This body carries sixteen contacts of a board-edge header and guides a ribbon-cable socket into a 25.5 × 6.5 mm cavity, 6.4 mm deep, with a 4.5 mm polarizing slot facing away from the board; a reversed socket (6.1 mm thick plus a 0.76 mm key) must be stopped. From the mouth's centre, z rearward and y away from the board, contacts lie at y ±1.27 and x ±1.27, ±3.81, ±6.35 and ±8.89, with 0.64 mm posts, 0.70 mm square shanks from z 6.7 to 8.9 and stops seating at z 8.9; the board is at y -4.75, coding keys 4.0 mm wide clip onto the slotted side at x -5.08 and 7.62, and 3.2 mm end clips hook behind a 2.0 mm deep bar at the rim. We need 1,000,000 a year, V-0, wave-solderable, holding each contact against 10 N, from tools that open in one straight line.

Wave soldering and V-0 point to 30% glass-filled PBT, injection moulded. The tool opens along z, so each opening runs out to the mouth or the rear: the slot forward, the end and key windows rearward.

The walls are 1.15 mm at the sides and 1.25 mm at the ends, and 0.8 mm under the key grooves. Gripping the shanks takes a 2.5 mm back wall; grooves 1.3 mm deep in its rear face thin it to 1.2 mm beside the contacts, and to 1.0 mm where one passes behind the 0.2 mm deep panel sunk in the floor.

The holes are 0.65 mm square, so a 0.64 mm post passes and a 0.70 mm shank is gripped. A 0.1 mm chamfer leads it in, and a shallow relief surrounds each post at the floor.

A bevel 0.4 mm wide guides the socket. Opposite the slot it becomes a square ledge, which a reversed socket's key overlaps by 0.37 mm. Three ribs 0.35 mm high reach the board and leave a gap where flux can drain.

The part in CadQuery (millimetres):

```python
"""Housing. Origin in the middle of the mouth; z runs to the rear, y to the slotted wall."""

from math import radians, tan
import cadquery as cq

PITCH = 2.54
COLUMNS = 8
POCKET_LENGTH, POCKET_HEIGHT, POCKET_DEPTH = 25.5, 6.5, 6.4
SLOT_WIDTH = 4.5
FIRST_COLUMN = -(COLUMNS - 1) * PITCH / 2
LENGTH, HEIGHT, DEPTH = 28.0, 8.8, 8.9
BACK_WALL = DEPTH - POCKET_DEPTH
DRAFT = 0.5
RIM_RADIUS, CORNER_RADIUS = 0.15, 0.25
LEAD_IN, LEAD_IN_ANGLE = 0.4, 65  # round the mouth and at the slot's corners
LEDGE_WIDTH = 5.0  # square ledge in the lead-in that stops a reversed socket's key
RIB_WIDTH, RIB_HEIGHT, RIB_PITCH = 1.1, 0.35, 4.5 * PITCH
SLOT_DEPTH, SLOT_RISE = 7.5, 2.1  # the slot runs on into the back wall
CLIP_WINDOW_WIDTH, CLIP_BRIDGE = 3.5, 2.0  # end windows for locking clips
KEY_PLACES = (-2 * PITCH, 3 * PITCH)  # seats for coding keys
KEY_GROOVE_WIDTH = 4.1  # runs through to the rear face
KEY_GROOVE_DEPTH = 0.35
KEY_NOTCH_WIDTH, KEY_NOTCH_DEPTH, KEY_NOTCH_LAND, KEY_RAMP_END = 2.1, 0.9, 0.25, 2.0
KEY_WINDOW_WIDTH, KEY_WINDOW_Z = 1.7, 5.0
ARROW_WIDTH, ARROW_DEPTH = 2.6, 0.25  # pin 1 arrow
ARROW_LENGTH = 2.2
PANEL_WIDTH, PANEL_HEIGHT, PANEL_DEPTH = 2.6, 2.0, 0.2  # sunk panel in the floor
PANEL_X, PANEL_Y = -11.1, -0.1
SLOT_PANEL_WIDTH = 3.4  # a second one at the end of the slot
RELIEF, RELIEF_DEPTH = 0.85, 0.3  # round the foot of each post
HOLE, HOLE_CHAMFER = 0.65, 0.1  # square; it lets the gilded post pass and grips the shank
CORING_WIDTH, CORING_DEPTH = 1.0, 1.3  # grooves that even out the back wall
CORING_X, CORING_Y = 11.0, 2.95


def drafted(size, depth):
    """What draft leaves of a size after some depth."""
    return size - 2 * depth * tan(radians(DRAFT))


def shell():
    """The housing's outside, with its stand-off ribs and key grooves."""
    outline = cq.Sketch().rect(LENGTH, HEIGHT).vertices().fillet(CORNER_RADIUS)
    ribs = (
        cq.Sketch()
        .rarray(RIB_PITCH, 1, 3, 1)
        .rect(RIB_WIDTH, 4 * RIB_HEIGHT)
        .reset()
        .vertices()
        .fillet(CORNER_RADIUS)
    )
    groove = (
        cq.Workplane("XY")
        .rect(KEY_GROOVE_WIDTH, 2 * KEY_GROOVE_DEPTH)
        .workplane(offset=DEPTH)
        .rect(drafted(KEY_GROOVE_WIDTH, -DEPTH), drafted(2 * KEY_GROOVE_DEPTH, -DEPTH))
        .loft(ruled=True)
    )
    body = cq.Workplane("XY").placeSketch(outline).extrude(DEPTH, taper=DRAFT)
    body = body.union(
        cq.Workplane("XY", origin=(0, RIB_HEIGHT - HEIGHT / 2, 0))
        .placeSketch(ribs)
        .extrude(DEPTH, taper=DRAFT)
    )
    for x in KEY_PLACES:
        body = body.cut(groove.translate((x, HEIGHT / 2, 0)))
    return body.faces("<Z").edges().fillet(RIM_RADIUS)


floor = cq.Plane.XY(origin=(0, 0, POCKET_DEPTH))
rear = cq.Plane.XY(origin=(0, 0, DEPTH))
slotted_wall = cq.Plane.XZ(origin=(0, HEIGHT / 2, 0))

# Shroud with its lead-in
lead_in_depth = LEAD_IN * tan(radians(LEAD_IN_ANGLE))
housing = shell().cut(
    cq.Workplane("XY").rect(POCKET_LENGTH, POCKET_HEIGHT).extrude(DEPTH, taper=DRAFT)
)
housing = housing.cut(
    cq.Workplane("XY")
    .rect(POCKET_LENGTH + 2 * LEAD_IN, POCKET_HEIGHT + 2 * LEAD_IN)
    .workplane(offset=lead_in_depth)
    .rect(drafted(POCKET_LENGTH, lead_in_depth), drafted(POCKET_HEIGHT, lead_in_depth))
    .loft(ruled=True)
)

# Ledge at the foot of the lead-in, opposite the slot
housing = housing.cut(
    cq.Workplane("XY", origin=(0, -POCKET_HEIGHT / 2, 0))
    .rect(LEDGE_WIDTH, 2 * LEAD_IN)
    .extrude(lead_in_depth, taper=DRAFT)
)

# Clip windows and key windows, open to the rear
clip_foot = drafted(CLIP_WINDOW_WIDTH, DEPTH - CLIP_BRIDGE) / 2
housing = housing.cut(
    cq.Workplane("YZ")
    .polyline([
        (-clip_foot, CLIP_BRIDGE),
        (clip_foot, CLIP_BRIDGE),
        (CLIP_WINDOW_WIDTH / 2, DEPTH),
        (-CLIP_WINDOW_WIDTH / 2, DEPTH),
    ])
    .close()
    .extrude(LENGTH / 2, both=True)
)
key_radius = drafted(KEY_WINDOW_WIDTH, DEPTH - KEY_WINDOW_Z) / 2
for x in KEY_PLACES:
    housing = housing.cut(
        cq.Workplane(slotted_wall)
        .moveTo(x - key_radius, KEY_WINDOW_Z)
        .threePointArc((x, KEY_WINDOW_Z - key_radius), (x + key_radius, KEY_WINDOW_Z))
        .lineTo(x + KEY_WINDOW_WIDTH / 2, DEPTH)
        .lineTo(x - KEY_WINDOW_WIDTH / 2, DEPTH)
        .close()
        .extrude(HEIGHT / 2)
    )

# Back wall
housing = housing.union(
    cq.Workplane(floor)
    .rect(drafted(POCKET_LENGTH, POCKET_DEPTH), drafted(POCKET_HEIGHT, POCKET_DEPTH))
    .extrude(BACK_WALL, taper=DRAFT)
)

# Contact holes
housing = housing.cut(
    cq.Workplane(floor).rarray(PITCH, PITCH, COLUMNS, 2).rect(HOLE, HOLE).extrude(BACK_WALL)
)
housing = (
    housing.faces(">Z")
    .edges(cq.selectors.BoxSelector(
        (FIRST_COLUMN - PITCH / 2, -PITCH, POCKET_DEPTH),
        (-FIRST_COLUMN + PITCH / 2, PITCH, DEPTH + 1),
    ))
    .chamfer(HOLE_CHAMFER)
)
housing = housing.cut(
    cq.Workplane(floor).rarray(PITCH, PITCH, COLUMNS, 2).rect(RELIEF, RELIEF).extrude(RELIEF_DEPTH)
)

# Sunk panel in the floor, and coring in the rear face round the contacts
housing = housing.cut(
    cq.Workplane(floor)
    .moveTo(PANEL_X, PANEL_Y)
    .rect(PANEL_WIDTH, PANEL_HEIGHT)
    .extrude(PANEL_DEPTH)
)
housing = housing.cut(
    cq.Workplane(rear)
    .rarray(2 * CORING_X, 1, 2, 1)
    .slot2D(PITCH + CORING_WIDTH, CORING_WIDTH, 90)
    .extrude(-CORING_DEPTH, taper=DRAFT)
)
housing = housing.cut(
    cq.Workplane(rear)
    .moveTo(0, -CORING_Y)
    .slot2D(2 * CORING_X + CORING_WIDTH, CORING_WIDTH)
    .extrude(-CORING_DEPTH, taper=DRAFT)
)

# Polarizing slot with its sunk panel and bevelled corners
housing = housing.cut(
    cq.Workplane("XY", origin=(0, HEIGHT / 2, 0))
    .rect(SLOT_WIDTH, 2 * SLOT_RISE)
    .extrude(SLOT_DEPTH, taper=DRAFT)
)
housing = housing.cut(
    cq.Workplane("XY", origin=(0, HEIGHT / 2, SLOT_DEPTH))
    .rect(SLOT_PANEL_WIDTH, drafted(2 * SLOT_RISE, SLOT_DEPTH))
    .extrude(PANEL_DEPTH, taper=DRAFT)
)
bevel_foot = SLOT_WIDTH / 2 + LEAD_IN
bevel_top = bevel_foot - 3 * LEAD_IN / tan(radians(LEAD_IN_ANGLE))
housing = housing.cut(
    cq.Workplane(slotted_wall)
    .polyline([
        (-bevel_foot, 0),
        (bevel_foot, 0),
        (bevel_top, 3 * LEAD_IN),
        (-bevel_top, 3 * LEAD_IN),
    ])
    .close()
    .extrude(HEIGHT / 2)
)

# Ramped notches that lead the coding keys on
land, inside = HEIGHT / 2 - KEY_GROOVE_DEPTH - KEY_NOTCH_LAND, drafted(POCKET_HEIGHT, KEY_RAMP_END) / 2
for x in KEY_PLACES:
    housing = housing.cut(
        cq.Workplane("YZ", origin=(x, 0, 0))
        .polyline([
            (inside, 0),
            (HEIGHT / 2, 0),
            (HEIGHT / 2, KEY_NOTCH_DEPTH),
            (land, KEY_NOTCH_DEPTH),
            (inside, KEY_RAMP_END),
        ])
        .close()
        .extrude(KEY_NOTCH_WIDTH / 2, both=True)
    )

# Pin 1 arrow
housing = housing.cut(
    cq.Workplane(slotted_wall)
    .polyline([
        (FIRST_COLUMN - ARROW_WIDTH / 2, 0),
        (FIRST_COLUMN + ARROW_WIDTH / 2, 0),
        (FIRST_COLUMN, ARROW_LENGTH),
    ])
    .close()
    .extrude(ARROW_DEPTH)
)

result = housing
```
